Carrier under a robotic mower's dry tub; 60,000 a year. Origin: ground under rear axle; x rearward, y right, z up, mm.
- Tub: underside z 114; 4.2 screws at (-376, ±90), (-300, ±148), (-190, ±148).
- Casters: bearings 15x28x7 at (-445, ±118), undersides z 120 and 150; 50 N each, trail 28. Round each stem a spring, 24 across, reaches up to z 116.5.
- Bumper: 3.2 plate, underside z 134.8, openings 19.2 wide, moving 12 back and ±5 sideways about (-430, ±190), (-162, ±199). Springs, bore 10, seat at (-548.5, ±40, 100). 400 N lands at x -548, z 100 to 114.
- Nose panel: screws (-492, ±66, 209); 5.4 pins (-516, ±84), shoulders z 160, 8 deep, pitch scatter ±0.6.
- Camera screws (-357±26, ±192, 163); bay screws (-231±30, -205, 147).
- Charging contacts: front edge (-530, ±24, 148), screws 14 behind.
- Hall switches: screws (-464, ±159, 127.5), (-445, ±91, 175), locating holes 10 inboard.
- Cutter shield: radius 133 about (-250, 0), travels vertically.

So many neighbours have to agree in position that one moulding should hold them all. Glass-filled nylon gives the stiffness. The base is a 3.5 mm plate under the tub, with a 10 mm skirt that also takes the bumper's blow.

Each caster has a 35 mm boss with two bearing seats 30 mm apart. The trailing load gives 50 × 28 / 30 = 47 N on each bearing. Ribs run from the boss across the plate.

Tall screw posts are hollow from below, since solid ones would sink and warp. The bumper slides on wide hollow shoulders at z = 134.6 with 9 mm necks, so it stays supported anywhere in its travel.

The left nose pin has a round 5.6 mm hole and locates the panel. The right one has a slot 7.0 mm long across the mower, which takes up the scatter and still stops the panel from nodding. A wall round the front of the cutter's opening reaches down to z = 88. One slide forms the spring pegs.

The model, in FreeCAD:

```python
"""Front frame. Carries casters, bumper, nose, side cameras and contacts outside the sealed room, and guards the blades."""

import math
import FreeCAD as App
import Part
from FreeCAD import Vector

WALL = 3
CAMERA_X = -357
HATCH_X = -231
BUMPER_Z1 = 138
BUMPER_T = 3.2
PILOT, CLEAR, BOSS, PILOT_DEPTH = 3.4, 4.6, 9, 14.5  # for 4.2 x 16 screws
SMALL_PILOT = 2.3
SMALL_BOSS = 6.5
SMALL_DEPTH = 9.5
PRESS = 0.08
FLOOR_Z = 114
CUT_X = -250
FRAME_T, FRAME_X, FRAME_SKIRT, GUARD_R, GUARD_Z = 3.5, -548, 10, 134, 88
FRAME_Z = FLOOR_Z - FRAME_T
FRAME_HALF = [(FRAME_X, 72, 15), (-522, 137, 40), (-440, 214, 40), (-142, 216, 8)]
FRAME_SCREWS = [(-376, 90), (-300, 148), (-190, 148)]
CASTER_X = -445
CASTER_Y = 118
CASTER_DROP = 5
SWIVEL_BEARING, SWIVEL_ZS, SWIVEL_BOSS = (15, 28, 7), (120, 150), 35  # 6902
SWIVEL_HUB = 1.5
SWIVEL_CAP_T = 2
STEM_CLIP_Z = SWIVEL_ZS[1] + SWIVEL_BEARING[2] + SWIVEL_HUB + SWIVEL_CAP_T + CASTER_DROP
STEM_Z1 = STEM_CLIP_Z + 4.5
GUIDES = [(-430, 190), (-162, 199)]
GUIDE_D = 9.2
GUIDE_SHOULDER = 26
GUIDE_Z = BUMPER_Z1 - BUMPER_T - 0.2
SPRING_Y = 40
SPRING_Z = 100
SPRING_SEAT_X = -573
PEG_D = 9.6
PEG_L = 6
BUMPER_SPRING = {"wire": 1.0, "outer": 12, "active_coils": 6, "free_length": 33, "fitted_length": FRAME_X - 0.5 - SPRING_SEAT_X}
BUMPER_MAGNET, BUMPER_SENSOR_Z, LIFT_SENSOR_Z = (-464, 186), 127.5, STEM_Z1 + 5
SENSOR_REACH = 27
SENSOR_PIN = 10
CONTACT_X = -530
CONTACT_Y = 24
CONTACT_Z = 148
CONTACT_SCREW = 14
NOSE_SCREW, NOSE_SEAT_Z, NOSE_PIN, NOSE_PIN_D, NOSE_PIN_Z = (-492, 66), 209, (-516, 84), 5.4, 160
NOSE_PIN_HOLE, NOSE_FLOAT = NOSE_PIN_D + 0.2, 0.7  # the left pin locates the nose panel; the right pin floats so far to each side in a slot here, and the right screw in a slot in the panel
HOOD_FOOT_Z = 163
HOOD_SCREW = 26
HOOD_SCREW_Y = 192
BAY_Z0 = 147
BAY_SCREWS = [(HATCH_X - 30, -205), (HATCH_X + 30, -205)]


def tan(angle):
    return math.tan(math.radians(angle))


def both(*spots):
    """Each spot (x, y, ...) on the left and on the right."""
    return [(x, side * y, *rest) for x, y, *rest in spots for side in (-1, 1)]


def across(half):
    """A polygon (x, y, radius) from its half at +y."""
    return [(x, -y, r) for x, y, r in half] + half[::-1]


def rect(x, y, length, width, r=0):
    return [(x + i * length / 2, y + j * width / 2, r) for i, j in ((-1, -1), (1, -1), (1, 1), (-1, 1))]


def turn_z(x, y, z, angle):
    """A place at (x, y, z), turned about z."""
    return App.Placement(Vector(x, y, z), App.Rotation(Vector(0, 0, 1), angle))


def put(shape, place):
    return shape.transformed(place.toMatrix())


def at(shape, spots):
    """A copy of the shape at each spot (x, y)."""
    return [shape.translated(Vector(x, y, 0)) for x, y in spots]


def outline(corners, inset=0, z=0):
    """A polygon (x, y, radius) with round corners, moved inward by inset."""
    points = [Vector(x, y, z) for x, y, _ in corners]
    turn = math.copysign(1, sum(a.cross(b).z for a, b in zip(points, points[1:] + points[:1])))
    ends = []
    for k, (point, (*_, r)) in enumerate(zip(points, corners)):
        come, go = (point - points[k - 1]).normalize(), (points[(k + 1) % len(points)] - point).normalize()
        normals = [Vector(-way.y, way.x, 0) * turn for way in (come, go)]
        point = point + (normals[0] + normals[1]) * (inset / (1 + normals[0].dot(normals[1])))
        r = r and max(r - inset * math.copysign(1, come.cross(go).z * turn), 0.3)
        half = math.acos(come.dot(go)) / 2
        reach = r * math.tan(half)
        middle = point + (go - come).normalize() * (r * (1 / math.cos(half) - 1))
        ends.append((point - come * reach, middle, point + go * reach, r))
    edges = []
    for (a, middle, b, r), (following, *_) in zip(ends, ends[1:] + ends[:1]):
        if r:
            edges.append(Part.Arc(a, middle, b).toShape())
        edges.append(Part.LineSegment(b, following).toShape())
    return Part.Wire(edges)


def prism(shape, z0, z1, inset=0, draft=1):
    """The outline at z0, drawn to z1 and narrowing on its way by the draft."""
    return Part.makeLoft([outline(shape, inset, z0), outline(shape, inset + abs(z1 - z0) * tan(draft), z1)], True, True)


def peg(d, z0, z1, draft=1):
    """A round pin or hole, d across at z0 and narrowing toward z1."""
    height, base = abs(z1 - z0), Vector(0, 0, min(z0, z1))
    if not draft:
        return Part.makeCylinder(d / 2, height, base)
    end = d / 2 - height * tan(draft)
    return Part.makeCone(d / 2, end, height, base) if z1 > z0 else Part.makeCone(end, d / 2, height, base)


def turned(*profile):
    """A profile (r, z) revolved about z."""
    points = [Vector(r, 0, z) for r, z in profile]
    return Part.Face(Part.makePolygon(points + points[:1])).revolve(Vector(0, 0, 0), Vector(0, 0, 1), 360)


def rib(a, b, z0, z1, t=2, draft=0.5):
    """A rib from a to b (x, y), t thick at its root z0."""
    (xa, ya), (xb, yb) = a, b
    place = turn_z((xa + xb) / 2, (ya + yb) / 2, 0, math.degrees(math.atan2(yb - ya, xb - xa)))
    return put(prism(rect(0, 0, math.dist(a, b), t), z0, z1, 0, draft), place)


def tower(z0, z1, neck=BOSS, neck_h=10):
    """A screw post too tall to be solid, which tower_core hollows from below."""
    knee = z1 - neck_h
    return peg(neck + 5 + 2 * (knee - z0) * tan(1), z0, knee).fuse(peg(neck + 0.2, knee, z1, 0.5))


def tower_core(z0, z1, neck=BOSS, neck_h=10, pilot=PILOT):
    roof = z1 - max(neck_h + WALL, 11)
    return peg(neck + 2 * (roof - z0) * tan(1), z0, roof).fuse(peg(pilot, roof, z1, 0))


def sensor_pin(height):
    """A rib behind a Hall switch's screw post, with the pin that keeps the switch from turning."""
    lean = height * tan(0.55)
    pin = peg(3.1, 0, 4, 3).translated(Vector(-SENSOR_PIN, 0, 0))
    return rib((-SENSOR_PIN - 2.2 - lean, 0), (0, 0), -height, 0, 3.4 + 2 * lean, 0.55).fuse(pin)


FRAME = across(FRAME_HALF)
SENSORS = [turn_z(x, y, z, math.copysign(90, y)) for x, y, z in both((BUMPER_MAGNET[0], BUMPER_MAGNET[1] - SENSOR_REACH, BUMPER_SENSOR_Z), (CASTER_X, CASTER_Y - SENSOR_REACH, LIFT_SENSOR_Z))]


def lengthways(y, z):
    """A frame at (y, z) whose own z points to the tail."""
    return App.Placement(Vector(0, y, z), App.Rotation(Vector(0, 1, 0), 90))


def inward(x, y):
    """A place at (x, y) whose own x points to the middle, so that the seam of a sensor's post lies in its rib."""
    return turn_z(x, y, 0, -math.copysign(90, y))


def frame_posts():
    """(x, y, top, neck, height of the neck, pilot) of each hollow post on the front frame."""
    large = both((*NOSE_SCREW, NOSE_SEAT_Z), *[(CAMERA_X + k * HOOD_SCREW, HOOD_SCREW_Y, HOOD_FOOT_Z) for k in (-1, 1)]) + [(x, y, BAY_Z0 + 0.1) for x, y in BAY_SCREWS]
    # the right nose pin's pilot is widened to a slot later
    return ([(x, y, z, BOSS, 10, PILOT) for x, y, z in large] + [(x, y, NOSE_PIN_Z, BOSS + 1, 2, NOSE_PIN_HOLE if y < 0 else PILOT) for x, y in both(NOSE_PIN)]
            + [(x, y, LIFT_SENSOR_Z, SMALL_BOSS, 5, SMALL_PILOT) for x, y in both((CASTER_X, CASTER_Y - SENSOR_REACH))])


def guide_post(wall):
    """The shoulder on which the bumper slides, wide enough for every place of its opening."""
    return peg(GUIDE_SHOULDER - 2 * wall, GUIDE_Z - wall, FRAME_Z + 1 - wall, -1)


def contact_block(wall):
    return prism(rect(CONTACT_X + 15, 0, 30, 90, 3), CONTACT_Z - wall, FRAME_Z - wall + 1, wall, -1)


def nose_slot():
    """The slot for the nose panel's right pin."""
    x, y = NOSE_PIN
    r, z = NOSE_PIN_HOLE / 2, NOSE_PIN_Z
    a, b = Vector(x + r, y - NOSE_FLOAT, z), Vector(x + r, y + NOSE_FLOAT, z)
    c, d = Vector(x - r, y + NOSE_FLOAT, z), Vector(x - r, y - NOSE_FLOAT, z)
    wire = Part.Wire([
        Part.LineSegment(a, b).toShape(),
        Part.Arc(b, Vector(x, y + NOSE_FLOAT + r, z), c).toShape(),
        Part.LineSegment(c, d).toShape(),
        Part.Arc(d, Vector(x, y - NOSE_FLOAT - r, z), a).toShape(),
    ])
    return Part.Face(wire).extrude(Vector(0, 0, FRAME_Z - NOSE_PIN_Z))


def frame_opening():
    return [peg(2 * GUARD_R, FLOOR_Z, 40, -0.6).translated(Vector(CUT_X, 0, 0)), prism(rect(CUT_X + 135, 0, 200, 2 * GUARD_R - 12), FLOOR_Z, 40, 0, -0.6)]


(low, high), width, r = SWIVEL_ZS, SWIVEL_BEARING[2], (SWIVEL_BEARING[1] - PRESS) / 2
top, neck_top = high + width, BUMPER_Z1 + 0.3

# plate with its skirt
frame = prism(FRAME, FLOOR_Z, FRAME_Z - FRAME_SKIRT, 0, 0.6)
frame = frame.cut(prism(FRAME, FRAME_Z, FRAME_Z - FRAME_SKIRT, FRAME_T * tan(0.6) + WALL, -0.6))

# blade guard
guard = peg(2 * GUARD_R + 8, FRAME_Z, GUARD_Z, 0.6).translated(Vector(CUT_X, 0, 0))
frame = frame.fuse(guard.common(Part.makeBox(CUT_X + 60 + 500, 400, 200, Vector(-500, -200, 0))))

frame = frame.fuse([rib((FRAME_X + 2, y), (CUT_X - GUARD_R + 14, y), FRAME_Z, FRAME_Z - 3, 2.6, 1) for y in (-54, 54)])
frame = frame.fuse([rib((CASTER_X, side * CASTER_Y), (x, side * y), FLOOR_Z, FLOOR_Z + 12, 2.6, 0.6) for side in (-1, 1) for x, y in ((-402, 108), (-400, 165), (-500, 128))])
frame = frame.fuse([rib((CASTER_X, side * CASTER_Y), (CASTER_X, side * (CASTER_Y - SENSOR_REACH)), FLOOR_Z, top - 2, 2.4, 0.6) for side in (-1, 1)])
frame = frame.fuse([rib((NOSE_SCREW[0], side * NOSE_SCREW[1]), (x, side * y), FLOOR_Z, CONTACT_Z - 2, 2.8, 0.6) for side in (-1, 1) for x, y in (NOSE_PIN, (CONTACT_X + 26, 43))])  # brace the nose's posts

for side in (-1, 1):  # seats and pegs for the bumper's springs
    place = lengthways(side * SPRING_Y, SPRING_Z)
    frame = frame.fuse(rib((FRAME_X + 1.7, side * SPRING_Y - 9), (FRAME_X + 1.7, side * SPRING_Y + 9), FRAME_Z, SPRING_Z - 9, 3.2, 0.6))
    seat = peg(BUMPER_SPRING["outer"] + 3, FRAME_X + 1.5, FRAME_X - 0.5).fuse(peg(PEG_D, FRAME_X, FRAME_X - PEG_L, 3))
    frame = frame.fuse(put(seat, place))
    frame = frame.cut(put(peg(PEG_D - 4, FRAME_X - PEG_L, FRAME_X), place))

casters = both((CASTER_X, CASTER_Y))
frame = frame.fuse([put(sensor_pin(place.Base.z - FLOOR_Z), place) for place in SENSORS] + at(peg(SWIVEL_BOSS, FRAME_Z, top, 0.6), casters))
frame = frame.fuse([put(tower(FLOOR_Z - 1, z, neck, high_), inward(x, y)) for x, y, z, neck, high_, _ in frame_posts()] + [contact_block(0)])
frame = frame.cut([tower_core(FRAME_Z, z, neck, high_, pilot).translated(Vector(x, y, 0)) for x, y, z, neck, high_, pilot in frame_posts()] + [contact_block(WALL)])
frame = frame.cut(nose_slot())

guides = both(*GUIDES)
frame = frame.fuse(at(guide_post(0), guides))
frame = frame.cut(at(guide_post(WALL), guides))
guide_neck = peg(GUIDE_D - 0.2, GUIDE_Z - 1, neck_top, 0.5).fuse(peg(GUIDE_D - 0.2, GUIDE_Z - 1, neck_top - PILOT_DEPTH + 2))
frame = frame.fuse(at(guide_neck, guides))
frame = frame.cut(at(peg(PILOT, neck_top, neck_top - PILOT_DEPTH, 0), guides))

# seats for two 6902 bearings, and under them room for the caster's spring
bearing_seat = turned((0, FRAME_Z), (r + 0.9, FRAME_Z), (r + 0.7, low - 0.7), (r, low), (r, low + width), (r - 1.2, low + width), (r - 0.95, high), (r, high), (r, top - 0.5),
                      (r + 0.4, top), (0, top))
frame = frame.cut(at(bearing_seat, casters))

bumper_sensors = both((BUMPER_MAGNET[0], BUMPER_MAGNET[1] - SENSOR_REACH))
frame = frame.fuse([put(peg(SMALL_BOSS + 0.3, FLOOR_Z, BUMPER_SENSOR_Z), inward(x, y)) for x, y in bumper_sensors])
frame = frame.cut(at(peg(SMALL_PILOT, BUMPER_SENSOR_Z, BUMPER_SENSOR_Z - SMALL_DEPTH, 0), bumper_sensors))

contacts = both((CONTACT_X + CONTACT_SCREW, CONTACT_Y))
frame = frame.fuse(at(peg(SMALL_BOSS, CONTACT_Z - 1, CONTACT_Z - 10), contacts))
frame = frame.cut(at(peg(SMALL_PILOT, CONTACT_Z, CONTACT_Z - 10, 0), contacts))

frame = frame.cut(at(peg(CLEAR, FLOOR_Z, FRAME_Z, 0), both(*FRAME_SCREWS)))
frame = frame.cut(frame_opening())

result = frame.removeSplitter()
Part.show(result)
```
